The carrying handle of a pool robot is a hollow arch in two halves, and this is the rear one. The whole handle takes 210 N when the robot is lifted full of water. It leans back 35°, so the pull acts 54 mm behind its feet.

Measure from the joint between the halves, midway between the feet. The front half is 14 mm deep. Its legs are 21 mm wide and stand 117 mm to each side; its bar lies 101 to 137 mm up. It has screw bosses for 2.9 mm screws at 119 mm up in the middle, at 116 mm up and 106 mm out, and at 34 mm up in each leg. An M5 bolt enters each foot from below, into a lock nut 8 mm across flats, which resists with up to 1.6 N m, on a 15 × 1 mm washer. Two foam floats of 96 × 31 × 24 mm lie in the bar, 53 mm out. The front half's gate, 5 mm wide, is on the top edge of the joint, 9 mm to the robot's left, and what it leaves needs 0.6 mm of room in this half. Sun and pool water; 20,000 a year.

Each leg carries 105 N at 54 mm, or 5.7 N m. The joint lies where bending is least, but if the halves slid on each other each would bend alone. A 2.5 mm wall then sees roughly 15 MPa, which ASA can carry, and ASA also stands the sun.

The half repeats the front one's outline, so the edges meet all round, and it is 14 mm deep with rounded edges for the hand. The hollow bar takes half of each float.

Five screws enter from this side. Their heads sink into 6.2 mm wells and seat 2.5 mm from the joint, which keeps them out of the palm.

In each foot, ribs form half of a hexagon 8.1 mm across flats. With the other half it shuts the nut in and stops it from turning against its own locking torque. A cradle below centres the washer on the bolt, and the foot's wall is 3.5 mm thick where the washer bears. An ISO 7040 nut may be 6.8 mm high, and the rib over it leaves 7.2 mm; with 6.6 mm the tallest would jam. The front half's rib still leaves only 6.6 mm, so its designer is asked to move it 0.6 mm up the leg, level with this one, before the moulds are cut.

The model, in build123d:

```python
"""Handle rear. The origin is on the joint, midway between the feet; Y climbs the legs, Z runs rearward and X to the robot's right."""

from functools import cache
from math import atan2, cos, degrees, hypot, radians, sin, sqrt, tan
from build123d import *

SIDES = (1, -1)
WALL = 2.5
DRAFT = 1
FINE_DRAFT = 0.6
VESTIGE = 0.6  # room over what a gate leaves
SMALL_PILOT_D = 2.3
SMALL_CLEAR_D = 3.2
SMALL_BOSS_D = 6.5
LEG_X, LEG_WIDTH, HANDLE_HALF, BAR_Y = 117, 21, 14, (101, 137)
HANDLE_SCREWS = [(0, 119), *[(s * x, y) for s in SIDES for x, y in ((106, 116), (LEG_X, 34))]]
HANDLE_VENTS = (-80, -27, 27, 80)
HANDLE_GATE_X, HANDLE_GATE_WIDTH = 9, 5  # each half's gate faces a pocket in the other
HANDLE_PANEL = (96, 111, 123, 5, 5), 0.7  # outline and depth of the hollow along the bar
FOOT_WALL, NUT_HEIGHT, NUT_WASHER = 3.5, 6.8, 1  # the nut at its tallest
NUT_SEAT = FOOT_WALL + 0.15 + NUT_WASHER
NUT_POCKET, WASHER_POCKET, CAGE_RIB, CAGE_WEB = 8.1, 15.3, 1.3, 1.6  # for an ISO 7040 M5 nut and an ISO 7093 washer


def lean(height, draft=DRAFT):
    return abs(height) * tan(radians(draft))


def polygon(*points, plane=Plane.XY):
    """A third number is the radius of that corner."""
    face = Face(Wire.make_polygon([plane.from_local_coords(p[:2]) for p in points]))
    for x, y, r in (p for p in points if len(p) == 3):
        face = face.fillet_2d(r, [face.vertices().sort_by_distance(plane.from_local_coords((x, y)))[0]])
    return face


def section(*points):
    """Half section (radius, z), to revolve about Z."""
    return polygon(*points, plane=Plane.XZ)


def turned(*points):
    return Solid.revolve(section(*points), 360, Axis.Z)


def boss(d, root, tip, draft=DRAFT):
    """Round boss, d across at its tip and wider at its root."""
    return turned((0, root), (d / 2 + lean(tip - root, draft), root), (d / 2, tip), (0, tip))


def bore(d, mouth, floor, lead=0.0):
    """Straight hole, with a lead-in chamfer at its mouth."""
    inward = lead if floor > mouth else -lead
    return turned((0, mouth), *([(d / 2 + lead, mouth)] if lead else []), (d / 2, mouth + inward), (d / 2, floor), (0, floor))


def grown(outline, by):
    half, front, rear, front_r, rear_r = outline
    return half + by, front - by, rear + by, front_r and max(front_r + by, 0.5), rear_r and max(rear_r + by, 0.5)


def plan(outline, z=0.0, x=0.0):
    """An outline as a face at height z, centred on x."""
    half, front, rear, front_r, rear_r = outline
    corners = [(1, front, 1, front_r, -90), (1, rear, -1, rear_r, 0), (-1, rear, -1, rear_r, 90), (-1, front, 1, front_r, 180)]
    arcs = [[Vector(x + s * (half - r) + r * cos(radians(a + t)), y + way * r + r * sin(radians(a + t)), z) for t in (0, 45, 90)]
            for s, y, way, r, a in corners]
    edges = []
    for arc, following in zip(arcs, arcs[1:] + arcs[:1]):
        edges += [Edge.make_three_point_arc(*arc)] if arc[0] != arc[2] else []
        edges.append(Edge.make_line(arc[2], following[0]))
    return Face(Wire(edges))


def between(*faces):
    return Solid.make_loft([f.outer_wire() for f in faces], ruled=True)


def drafted(outline, root, tip, draft=DRAFT, x=0.0):
    """Prism that has the outline at its root and narrows toward its tip (or widens, with a negative draft)."""
    return between(plan(outline, root, x), plan(grown(outline, -lean(tip - root, draft)), tip, x))


def rib(a, b, root, tip, thick=1.4):
    """Drafted rib from a to b, of that thickness at its tip."""
    extra = lean(tip - root, FINE_DRAFT)
    place = Location((*a, 0), degrees(atan2(b[1] - a[1], b[0] - a[0])) - 90)
    return place * drafted((thick / 2 + extra, -extra, hypot(b[0] - a[0], b[1] - a[1]) + extra, 0, 0), root, tip, FINE_DRAFT)


def across(face, half=260):
    """A side view (y, z), drawn right across the robot."""
    return Solid.extrude(Plane.YZ.offset(-half) * face, (2 * half, 0, 0))


def slab(face, start, end):
    return Solid.extrude(Pos(0, 0, start) * face, (0, 0, end - start))


def polar(centre, r, angle):
    return centre[0] + r * cos(radians(angle)), centre[1] + r * sin(radians(angle))


def hexagon(flats, z):
    return Pos(0, 0, z) * polygon(*[polar((0, 0), flats / sqrt(3), 60 * k) for k in range(6)])


@cache
def handle_body(inset):
    """Half of the handle as a solid, on its parting plane."""
    inner, outer, (low, high) = LEG_X - LEG_WIDTH / 2, LEG_X + LEG_WIDTH / 2, BAR_Y
    left = [(inner, low), (inner, -20), (outer, -20), (outer, 94), (outer - 18, high)]
    with BuildPart() as body:
        with BuildSketch() as outline:
            Polygon(*left, *[(-x, y) for x, y in left[::-1]], align=None)
            for y, r in ((low, 13), (94, 70), (high, 17)):
                fillet([v for v in outline.vertices() if abs(v.Y - y) < 0.01], r)
            if inset:
                offset(amount=-inset)
        extrude(amount=HANDLE_HALF - inset, taper=6)
        fillet([e for e in body.faces().sort_by(Axis.Z)[-1].edges() if e.center().Y > -10], 7.5 - inset)
        foot = FOOT_WALL * inset / WALL
        add(across(polygon((-30, -1), (foot - lean(1), -1), (foot + lean(20), 20), (-30, 20))), mode=Mode.SUBTRACT)
    return body.part


def handle_wells():
    return [Pos(*at) * (boss(6.2, HANDLE_HALF + 1, WALL) + bore(SMALL_CLEAR_D, -1, WALL + 1)) for at in HANDLE_SCREWS]


def bolt_notches():
    return [Pos(s * LEG_X, 0) * Rot(-90, 0, 0) * bore(5.4, -1, NUT_SEAT + NUT_HEIGHT + 4.5) for s in SIDES]


def gate_pocket():
    top = BAR_Y[1]
    return drafted((HANDLE_GATE_WIDTH / 2 + 1, top - WALL - 1, top + 0.5, 0, 0), 0, VESTIGE, 30, -HANDLE_GATE_X)


def nut_cage():
    """Half of a hexagon that keeps the nut from turning, behind a cradle that centres its washer on the bolt"""
    x, front, web, back = (NUT_POCKET + CAGE_RIB) / 2, NUT_SEAT + 0.3, NUT_SEAT + 2.4, NUT_SEAT + NUT_HEIGHT + 0.4 + CAGE_WEB / 2
    up_the_leg = Rot(-90, 0, 0)
    with BuildPart() as cage:
        add(rib((-9, web), (9, web), HANDLE_HALF, 0, CAGE_WEB))
        add(up_the_leg * Rot(0, 0, 90) * slab(hexagon(NUT_POCKET, 0), NUT_SEAT, back), mode=Mode.SUBTRACT)
        add(rib((-9, back), (9, back), HANDLE_HALF, 0, CAGE_WEB))
        add([rib((s * x, FOOT_WALL - 1), (s * x, back), HANDLE_HALF, 0, CAGE_RIB) for s in SIDES])
        slit = drafted((9, 0, front, 0, 0), 0, HANDLE_HALF, FINE_DRAFT)
        add(up_the_leg * bore(WASHER_POCKET, 0, back) & slit, mode=Mode.SUBTRACT)
    return cage.part


front = False

with BuildPart() as half:
    add(handle_body(0))
    add(handle_body(WALL), mode=Mode.SUBTRACT)
    with BuildPart(mode=Mode.PRIVATE) as inside:  # screw bosses, and a cage for the M5 nut and its washer in each foot
        with Locations(*HANDLE_SCREWS):
            add(boss(SMALL_BOSS_D if front else 10, HANDLE_HALF, 0))
        add([Pos(s * LEG_X, 0) * nut_cage() for s in SIDES])
    add([each & handle_body(WALL / 2) for each in inside.solids()])
    if front:
        with Locations(*HANDLE_SCREWS):
            add(bore(SMALL_PILOT_D, 0, HANDLE_HALF - 2.2, 0.3), mode=Mode.SUBTRACT)
        with Locations(*[(x, BAR_Y[1] - 7) for x in HANDLE_VENTS]):  # let the air out
            add(bore(3.5, 0, HANDLE_HALF + 1), mode=Mode.SUBTRACT)
        outline, depth = HANDLE_PANEL
        add(drafted(outline, HANDLE_HALF - depth, HANDLE_HALF + 0.5, -60), mode=Mode.SUBTRACT)
    else:
        add(handle_wells(), mode=Mode.SUBTRACT)
    add([*bolt_notches(), gate_pocket()], mode=Mode.SUBTRACT)

result = half.part
```
